The forearm of a small robot joins the roll axis at the elbow to the wrist, and houses the wrist's first motor. Datum: the wrist's bend axis, crossing the roll axis at right angles.

- Elbow end: a reducer's output flange, Ø90, its face 210 mm from the datum, with twelve holes for M3 on Ø84. A cable sleeve, Ø19, stands in its centre.
- Wrist: 63 mm wide, swinging within an 82 mm radius.
- On each side a Ø70 ring carries the wrist, seated 40 mm from the middle, with eight M3 screws on Ø64. Parts up to Ø52 pass through the cheek inside it.
- Motor: 38 mm square, 86 long, parallel to the bend axis and 135 mm from it. Its plate needs two M4 threads, 56 mm apart, in a face 40 mm from the middle.
- Belt and cables must be reached from both sides.
- Three air elbows M12 × 1 and a gland M12 × 1.5 go on top.
- The gripper's lead plugs into a panel socket M12 × 1 inside. Three clips with M4 screws hold the cables, two inside and one on top.
- A Ø4 pin sets the zero of each axis: one 40 mm beside the roll axis and 35 mm below it, one 55 mm from the datum toward the elbow. Plugs then close both holes.
- Shock load: 90 N, 66 mm beyond the datum.
- Oil mist; 300 a year.

The motor lies across the arm, and belt and cables need access from both sides. So the forearm becomes a frame: a root, a top and a bottom wall, and two cheeks, with both sides open for covers. I sand-cast it in A356, parted on its middle plane.

The walls are about 6 mm. The 90 N shock puts 45 N on each wall across a 100 mm opening: 45 × 50 = 2.25 N·m on 100 × 6 mm, or 4 MPa. Casting and threads set the wall, not strength.

The arm tapers from 108 mm at the root to 84 at the blunt nose. Between the cheeks it is 67 mm wide as cast, which leaves about 2 mm beside the wrist. The gap ends 92 mm from the bend axis, 10 mm clear of the wrist's swing.

Both side faces are milled to 100 mm apart. From each, an Ø70 seat is bored 10 mm deep for the wrist's ring.

CAD program (CadQuery, mm):

```python
"""Forearm. The origin lies on the roll axis (J4, along x), 290 mm from the wrist's bend axis (J5, along y at x = -290).
The wrist is toward -x, z points up, and the near side is -y."""

import math
import cadquery as cq

FORE = 290
DRAFT = 1.2
STOCK = 2
SLOPE = math.tan(math.radians(DRAFT))
PITCHES = {2.5: 0.45, 3: 0.5, 4: 0.7, 5: 0.8, 6: 1.0, 8: 1.25, 10: 1.5, 12: 1.75}
ZERO_PIN = 4  # each axis is mastered with a pin through two reamed holes, one on each of its links
BULKHEAD = 12
BULKHEAD_PITCH = 1
CLIP_WALL = 2.3
CLIP_REACH = 11
ROOT_CLIP_D = 12
CHEEK_CLIP_D = 7
SIZE_20 = dict(outer=90, length=32, out_pcd=84, out_count=12)
SIZE_14 = dict(outer=70, length=23, out_pcd=64, out_count=8)
J5_CENTRES = 135
SMALL_BOSS = 28
J4_SLEEVE = (19, 0.5, 74)
J4_FACE = -48
J4_ZERO = (40, -35)
FORE_X, FORE_HALF, FORE_ROOT, FORE_WAIST = -78, 50, 54, (-200, 51)
FORE_TIP, FORE_TIP_R, FORE_TIP_HALF, FORE_CORNER = 44, 60, 42, 12  # the blunt nose: ahead of J5, its arc, half its height, its corners
FORK_X, FORK_HALF, CAVITY_X = -198, 34, (-92, -192)  # the fork's inner faces stay as cast
COVER_SCREWS = [(-108, 47), (-214, 43), (-FORE - 39.5, 0), (-214, -43), (-108, -47)]
J5_SEAT = 40
J5_MOTOR_Y = -40
GLAND_X, FITTING_X, FITTING_PITCH = -116, -160, 20
WRAP_SCREW = (-196, 42)
WRAP_SEAT = 50
ROOT_CLIP_X, CHEEK_CLIP_X, CHEEK_DEPTH, J5_ZERO_R = -99, -226, 10, 55
TOOL_SOCKET_AT = (-26, -121, -31)
TOOL_SOCKET_THREAD = (12, 1, 10)
TOOL_LUG = (20, 6)


def polar(r, degrees):
    return (r * math.cos(math.radians(degrees)), r * math.sin(math.radians(degrees)))


def circle(pcd, count, first=0):
    return [polar(pcd / 2, first + 360 * k / count) for k in range(count)]


def up(z, x=0, y=0):
    return cq.Plane((x, y, z), (1, 0, 0), (0, 0, 1))


def near(y, x=0, z=0):
    return cq.Plane((x, y, z), (1, 0, 0), (0, -1, 0))


def far(y, x=0, z=0):
    return cq.Plane((x, y, z), (1, 0, 0), (0, 1, 0))


def back(x, y=0, z=0):
    return cq.Plane((x, y, z), (0, 1, 0), (1, 0, 0))


CENTRE = [(0, 0)]


def turned(plane, spots, points):
    """An (r, z) profile turned about the normal of a plane, at each spot."""
    tool = cq.Workplane("XZ").polyline(points).close().revolve(360, (0, 0, 0), (0, 1, 0)).val()
    return cq.Workplane(plane).pushPoints(spots).eachpoint(lambda loc: tool.moved(loc), True)


def tapped(plane, spots, thread, depth, pitch=None):
    pitch = pitch or PITCHES[thread]
    r, core = thread / 2, math.floor((thread - pitch) * 20 + 0.501) / 40
    floor = -depth - 2 * pitch
    return turned(plane, spots, [(0, 0), (r, 0), (r, -depth), (core, -depth), (core, floor), (0, floor - 0.364 * core)])


def reamed(plane, spots, d, depth):
    r, z = d / 2, -depth
    return turned(plane, spots, [(0, 0), (r, 0), (r, z), (r - 0.1, z), (r - 0.1, z - 0.6), (0, z - 0.6 - 0.364 * (r - 0.1))])


def sunk(plane, spots, d, rise):
    """A counterbore or spot face whose floor is the plane."""
    return cq.Workplane(plane).pushPoints(spots).circle(d / 2).extrude(rise)


def bored(plane, d, depth, lead=0.5):
    r = d / 2
    if not lead:
        return cq.Workplane(plane).circle(r).extrude(-depth)
    return turned(plane, CENTRE, [(0, 0), (r + lead, 0), (r, -lead), (r, -depth), (0, -depth)])


def pocket(plane, length, width, r, depth):
    """A pocket in a side of the forearm."""
    return cq.Workplane(plane).rect(length, width).extrude(-depth).edges("|Y").fillet(r)


def seal_groove(plane, bore):
    """For an O-ring of 1.5 mm cord, squeezed by a quarter."""
    r = (bore + 1.5) / 2
    return cq.Workplane(plane).circle(r + 1.05).circle(r - 1.05).extrude(-1.15)


def clip_centre(d):
    """The middle of a P-clip's bore: beside its screw, and above its seat."""
    return d / 2 + CLIP_REACH, d / 2 + CLIP_WALL


def fork_section(z):
    """The gap of the fork at a height: it widens with the draft, up and down from the parting at z = 0."""
    grow = abs(z) * SLOPE
    tip, root, gap = -FORE - 60, FORK_X + grow, FORK_HALF - 0.4 + grow
    bevel = 4 + (2 - math.sqrt(2)) * grow
    points = [(tip, gap), (root - bevel, gap), (root, gap - bevel), (root, bevel - gap), (root - bevel, -gap), (tip, -gap)]
    return cq.Wire.makePolygon([cq.Vector(x, y, z) for x, y in points], close=True)


def forearm_outside():
    """The forearm from the side: it tapers from the J4 seam to a blunt nose."""
    waist_x, waist = FORE_WAIST
    root = FORE_X + STOCK + 2.5
    z = FORE_TIP_HALF
    x = FORE_TIP_R - FORE_TIP - math.sqrt(FORE_TIP_R ** 2 - z ** 2) - FORE
    body = (
        cq.Workplane("XZ", origin=(0, FORE_HALF, 0))
        .moveTo(x, z)
        .lineTo(waist_x, waist)
        .lineTo(root, FORE_ROOT)
        .lineTo(root, -FORE_ROOT)
        .lineTo(waist_x, -waist)
        .lineTo(x, -z)
        .threePointArc((-FORE_TIP - FORE, 0), (x, z))
        .close()
        .extrude(2 * FORE_HALF)
        .edges("|Y").edges("<X").fillet(FORE_CORNER)
    )
    fork = cq.Solid.makeLoft([fork_section(height) for height in (-60, 0, 60)], True)
    return (
        body
        .cut(cq.Workplane(back(FORE_X)).rect(120, 120).extrude(10))
        .cut(cq.Workplane(obj=fork))
    )


def out_holes(gear, first=0):
    return circle(gear["out_pcd"], gear["out_count"], first)


SMALL_BOSSES = [(0, SMALL_BOSS), (0, -SMALL_BOSS)]
J4_OUT, J5_MOTOR_X = J4_FACE - SIZE_20["length"], J5_CENTRES - FORE
FITTINGS = [(FITTING_X, side * FITTING_PITCH) for side in (1, 0, -1)]  # the near one is a spare
ROOT_CLIP = near(clip_centre(ROOT_CLIP_D)[1], ROOT_CLIP_X, -clip_centre(ROOT_CLIP_D)[0])
CHEEK_CLIP = far(FORE_HALF - CHEEK_DEPTH, CHEEK_CLIP_X, -clip_centre(CHEEK_CLIP_D)[0])
GLAND_Z, FITTING_Z, J4_SLEEVE_END = 51.4, 50.3, J4_OUT - 9
TOOL_SOCKET = near(*TOOL_SOCKET_AT)


def forearm_room():
    """The core through the forearm, from one side window to the other."""
    root, front = CAVITY_X
    room = (
        cq.Workplane("XZ", origin=(0, FORE_HALF + 28, 0))
        .polyline([(root, 47.5), (front, 45), (front, -45), (root, -47.5)]).close()
        .extrude(2 * (FORE_HALF + 28))
        .edges("|Y").fillet(8)
    )
    for side in (1, -1):
        posts = (
            cq.Workplane(near(side * (FORE_HALF - 5) + 9))
            .pushPoints([spot for spot in COVER_SCREWS if spot[0] > front])
            .circle(11 / 2).extrude(18)
        )
        ledge = (
            cq.Workplane(near(J5_MOTOR_Y + 10))
            .polyline([(J5_MOTOR_X + x, side * z) for x, z in ((-8, 22), (8, 22), (14, 52), (-14, 52))]).close()
            .extrude(10 + STOCK)
            .edges("|Y").fillet(3)
        )
        room = room.cut(posts).cut(ledge)

    # the lug for the loom's clip
    clip_lug = (
        cq.Workplane(ROOT_CLIP)
        .polyline([(9, 6), (-7, 6), (-7, -6), (9, -6)]).close()
        .extrude(-8)
        .edges("|Y").fillet(2)
    )
    # and that for the hand's socket
    half, thick = TOOL_LUG[0] / 2, TOOL_LUG[1] + STOCK
    socket_lug = (
        cq.Workplane(TOOL_SOCKET).workplane(offset=STOCK)
        .polyline([(half, half), (-half, half), (-half, -3 * half), (half, -3 * half)]).close()
        .extrude(-thick)
        .edges("|Y").fillet(8)
    )
    return room.cut(clip_lug).cut(socket_lug)


forearm = forearm_outside().cut(forearm_room())

# both cheeks: J5's seat, the pocket and the cover's screws
for side, way in ((near, -1), (far, 1)):
    forearm = (
        forearm
        .cut(bored(side(way * FORE_HALF, -FORE), SIZE_14["outer"], FORE_HALF - J5_SEAT))
        .cut(bored(side(way * J5_SEAT, -FORE), 54, J5_SEAT - FORK_HALF + 2, 0))
        .cut(tapped(side(way * J5_SEAT, -FORE), out_holes(SIZE_14, 22.5), 3, 10))
        .cut(pocket(side(way * FORE_HALF, -224), 52, 70, 10, CHEEK_DEPTH))
        .cut(tapped(side(way * FORE_HALF), COVER_SCREWS, 4, 10.5))
    )

# J5's motor and zero pin, the clips and the hand's socket
forearm = (
    forearm
    .cut(pocket(near(J5_MOTOR_Y - STOCK - 1, J5_MOTOR_X), 44, 2 * SMALL_BOSS + 20, 8, STOCK + 1))
    .cut(tapped(near(J5_MOTOR_Y, J5_MOTOR_X), SMALL_BOSSES, 4, 12))
    .cut(reamed(near(CHEEK_DEPTH - FORE_HALF, J5_ZERO_R - FORE), CENTRE, ZERO_PIN, 8))
    .cut(tapped(ROOT_CLIP, CENTRE, 4, 10))
    .cut(sunk(TOOL_SOCKET, CENTRE, 18, STOCK + 1))
    .cut(tapped(TOOL_SOCKET, CENTRE, TOOL_SOCKET_THREAD[0], TOOL_LUG[1] + 2, TOOL_SOCKET_THREAD[1]))
    .cut(tapped(CHEEK_CLIP, CENTRE, 4, 8))
)

# the root, on J4
forearm = (
    forearm
    .cut(bored(back(FORE_X), SIZE_20["outer"], FORE_X - J4_OUT))
    .cut(seal_groove(back(J4_OUT), 60))
    .cut(bored(back(J4_OUT), J4_SLEEVE[0] + 0.06, J4_OUT - J4_SLEEVE_END))
    .cut(bored(back(J4_SLEEVE_END), J4_SLEEVE[0] - 2 * J4_SLEEVE[1], 4, 0))
    .cut(tapped(back(J4_OUT), out_holes(SIZE_20, 15), 3, 7.5))
    .cut(reamed(back(FORE_X), [J4_ZERO], ZERO_PIN, FORE_X - CAVITY_X[0] + 1))
)

# the top: gland, air fittings and the wrap's clip
forearm = (
    forearm
    .cut(sunk(up(GLAND_Z), [(GLAND_X, 0)], 19, 3.5))
    .cut(tapped(up(GLAND_Z), [(GLAND_X, 0)], 12, 8, 1.5))
    .cut(sunk(up(FITTING_Z), FITTINGS, 18, 3.5))
    .cut(tapped(up(FITTING_Z), FITTINGS, BULKHEAD, 8, BULKHEAD_PITCH))
    .cut(sunk(up(WRAP_SEAT), [WRAP_SCREW], 10, 3.5))
    .cut(tapped(up(WRAP_SEAT), [WRAP_SCREW], 4, 7.5))
)

result = forearm
```
